The flat filter of a pool cleaner lies between its removable dirt tank and the deck above. This part holds the mesh there; owners lift it out to rinse it.

- Mesh: woven polyester, 214 mm square, 0.3 mm thick, 0.15 mm openings. No grit may get round its edge.
- Tank, below: a ledge 208.2 mm square inside, within a recess 221.8 mm square.
- Deck, above: a rim 217 mm square inside and 2 mm thick, 4 mm above the ledge.
- Inside the deck's rim, eight ribs back the mesh. From 0.4 to 5.5 mm above the rim's edge they stop short, at a square of 210.6 mm.
- About 2,650 L/h flows upward; as the mesh clogs, it pulls its border inward.
- Chlorinated water, wet hands, no tools.
- 60,000 a year.

Grit would find any gap at a clamped edge, so I mould the frame round the mesh. PP flows through the weave and locks it over a border 7.6 mm wide. PP is also light, cheap and at ease in chlorine.

The frame is 220.8 mm square and 4 mm thick, which fills the space between ledge and rim. Its bars are 11 mm wide and leave 199 mm square of open mesh.

Bars that slim would bow inward when a clogged mesh pulls on them. A tongue on the upper face therefore plugs 5 mm into the deck. It is 216.4 mm square outside, so it centres the frame with 0.3 mm to spare, and its inner side comes to rest against the ends of the eight ribs. It tapers by 12° outside, to find its way in.

Two tabs, 30 mm long and 7 mm high, hang below for the fingers.

The part in CadQuery (millimetres):

```python
"""Screen frame."""

import cadquery as cq

DRAFT = 1.0

TANK_HALF = 110.5
TANK_CORNER = 12
SCREEN_T = 4
MESH_T = 0.3
TANK_BORE = 2 * TANK_HALF - 4
TONGUE_T = 2.6
TONGUE_H = 5
TONGUE_PLAY = 0.3


def rounded(length, width, r):
    return cq.Sketch().rect(length, width).vertices().fillet(r)


SCREEN_SIZE, SCREEN_BAR, MESH_SIZE, MESH_CORNER = 2 * TANK_HALF - 0.2, 11, 214, 9


def make_screen_mesh():
    """Woven polyester with 0.15 mm openings; z = 0 in its middle."""
    return cq.Workplane("XY").placeSketch(rounded(MESH_SIZE, MESH_SIZE, MESH_CORNER)).extrude(MESH_T / 2, both=True)


def make_screen_frame():
    size, corner = TANK_BORE - 2 * TONGUE_PLAY, TANK_CORNER - 2.3 - TONGUE_PLAY
    opening = SCREEN_SIZE - 2 * SCREEN_BAR
    tongue_plane = cq.Workplane("XY", origin=(0, 0, SCREEN_T / 2))
    tongue = (
        tongue_plane.placeSketch(rounded(size, size, corner))
        .extrude(TONGUE_H, taper=12)
        .cut(
            cq.Workplane("XY", origin=(0, 0, SCREEN_T / 2))
            .placeSketch(rounded(size - 2 * TONGUE_T, size - 2 * TONGUE_T, corner - TONGUE_T))
            .extrude(TONGUE_H, taper=-2)
        )
    )
    frame = (
        cq.Workplane("XY")
        .placeSketch(rounded(SCREEN_SIZE, SCREEN_SIZE, TANK_CORNER))
        .extrude(SCREEN_T / 2, both=True)
        .cut(cq.Workplane("XY").placeSketch(rounded(opening, opening, 5)).extrude(SCREEN_T / 2, both=True))
    )
    # finger tabs
    tab_x = SCREEN_SIZE / 2 - SCREEN_BAR + 1.4
    tabs = (
        cq.Workplane(cq.Plane(origin=(0, 0, -SCREEN_T / 2), xDir=(1, 0, 0), normal=(0, 0, -1)))
        .pushPoints([(-tab_x, 0), (tab_x, 0)])
        .placeSketch(rounded(2.2, 30, 1))
        .extrude(7, taper=DRAFT)
    )
    return frame.union(tongue).union(tabs).cut(make_screen_mesh())


result = make_screen_frame()
```
